Warm air leaves a robot's body through a plastic duct whose mouth meets a slot in the painted sheet roof. Both openings are 170 x 30 mm with 8 mm corners, on one common centre, and the two flat faces are parallel and 2 mm apart. The duct's face ends 93 mm to either side of that centre 21.6 mm above it and 21 mm below. The joint must stop warm air from leaking back inside, and must let the roof be lifted off and put back. Pressure is only that of two small fans. One robot takes one, so 20 a year.

The gap is small but not exact, since a folded roof and a printed duct both vary by some tenths. A soft closed-cell foam suits that better than solid rubber: 3 mm thick, it is pressed by a third to fill the 2 mm gap and hardly pushes on the roof.

It is a plain frame, laser-cut from self-adhesive sheet. The adhesive holds it to the duct, so the roof comes away clean and no screws are needed.

The inside matches the 170 x 30 mm opening and takes nothing from the air's way. The rim is 5 mm wide, which makes 180 x 40 mm outside with 13 mm corners. That stays 3 mm inside the ends of the duct's face and at least 1 mm inside its upper and lower edges, so it has to be stuck on with some care.

The model, in CadQuery:

```python
"""Duct gasket."""

import cadquery as cq

FOAM_T = 3
VENT_W = 170
VENT_H = 30
DUCT_SEAL = 5


def rounded_block(length, width, height, radius):
    """A block with rounded upright edges, standing on the XY plane."""
    return (
        cq.Workplane("XY")
        .rect(length, width)
        .extrude(height)
        .edges("|Z")
        .fillet(radius)
    )


def make_foam_frame(length, width, radius, rim):
    """A gasket round an opening, at its free thickness."""
    gasket = rounded_block(length + 2 * rim, width + 2 * rim, FOAM_T, radius + rim)
    return gasket.cut(rounded_block(length, width, FOAM_T, radius))


result = make_foam_frame(VENT_W, VENT_H, 8, DUCT_SEAL)
```
